A link makes the end joint of an 85 mm prosthetic finger follow its middle joint. 1,000 a year.

Datum: the middle joint's axis, x to the tip, z to the back, finger straight.

- Pins of 2.015 mm at (4.66, 1.51), fixed in the inner phalanx, and at (26.80, -6.30), in the end phalanx. The end joint is at x = 24.
- Both pins sit in slots 2.2 mm wide.
- A spring coil, 8.2 mm in diameter, surrounds the middle joint, centred at (-1, -0.2). It stays with the inner phalanx while the middle joint closes 92.5° and the end joint 64°.
- The phalanx between the joints is hollow from z = -3.5 to 4.4, and open at the back up to x = 12. From x = 12.2 on, a slot 2.2 mm wide opens it to the palm, where the link comes out.

The link is in tension, 1.9 kN at the rated pinch, and sees 250,000 lighter grips. Sweat and soapy water reach it.

The pins are 23.5 mm apart, and a straight bar between them is the natural start. With the finger closed, though, the line of pull passes the coil's centre at 4.23 mm, only 0.13 mm outside the coil. A bar with material below that line would hit it. The belly is therefore hollowed about 4.3 mm from the first pin, to just above the line.

That puts the section there off the pull, so it bends as well. A hump on the back, which the open slot leaves room for, makes it some 4.3 mm deep. Direct stress and bending come to a little under 1,000 MPa. Hardened 420 stainless yields at about 1,400.

The link is flat, so it is laser cut from 2 mm sheet, which leaves 0.1 mm a side in the slots. Its bores are reamed to 2.08 mm to turn freely. The eyes are 3.5 mm across: a larger one would touch the coil, and these carry 1,900 / 2.84 = 670 MPa across the bore.

CAD program (CadQuery, mm):

```python
"""Second link 85."""

import math
import cadquery as cq


def polar(radius, angle, centre=(0, 0)):
    return (centre[0] + radius * math.cos(math.radians(angle)), centre[1] + radius * math.sin(math.radians(angle)))


SIZES = {85: (24, 22), 90: (27, 24)}  # finger size: middle and distal phalanx
EYE_PLAY = 0.08
PIN_2 = 2  # hardened pin of the second link, ground to its press fit
LINK_2_T = 2
EYE_2 = 1.75
ANCHOR_2 = polar(4.9, 18)  # the second link's pin, from the middle joint
LUG_2 = (2.8, -6.3)


def outline(*corners):
    """A polygon; a corner (x, y, r) is rounded."""
    plate = cq.Workplane("XZ").polyline([c[:2] for c in corners]).close().extrude(LINK_2_T / 2, both=True)
    for x, z, r in [c for c in corners if len(c) > 2]:
        plate = plate.edges("|Y").edges(cq.selectors.NearestToPointSelector((x, 0, z))).fillet(r)
    return plate


def link_outline(bar, eyes, radius, blend):
    """A bar between two eyes, blended into them."""
    discs = cq.Workplane("XZ").pushPoints(eyes).circle(radius).extrude(LINK_2_T / 2, both=True)

    def is_corner(edge):
        centre = edge.Center()
        on_eye = any(abs(math.dist((centre.x, centre.z), eye) - radius) < 1e-4 for eye in eyes)
        return on_eye and edge.distance(bar.val()) < 1e-4

    return bar.union(discs).edges("|Y").filter(is_corner).fillet(blend)


def second_link_eyes(size):
    return ANCHOR_2, (SIZES[size][0] + LUG_2[0], LUG_2[1])


def second_link_outline(size):
    """Its belly runs straight along the line of pull, and is hollowed just enough for the return spring; its hump shows in the slot on the back."""
    start, end = second_link_eyes(size)
    way = math.degrees(math.atan2(end[1] - start[1], end[0] - start[0]))

    def off_line(along_line, above):
        return polar(above, way + 90, polar(along_line, way, start))

    back = [polar(1, 160, start), (6.6, 7.6, 2.6), (*off_line(13, 1.1), 8), polar(1, way + 90, end)]
    under = [polar(1, way - 90, end), (*off_line(8.3, -1), 3), (*off_line(4.3, 0.65), 4.4), off_line(0, -1.5)]
    return link_outline(outline(*back, *under), (start, end), EYE_2, 1.5)


def make_second_link(size):
    holes = (
        cq.Workplane("XZ")
        .pushPoints(second_link_eyes(size))
        .circle((PIN_2 + EYE_PLAY) / 2)
        .extrude(LINK_2_T, both=True)
    )
    return second_link_outline(size).cut(holes)


result = make_second_link(85)
```
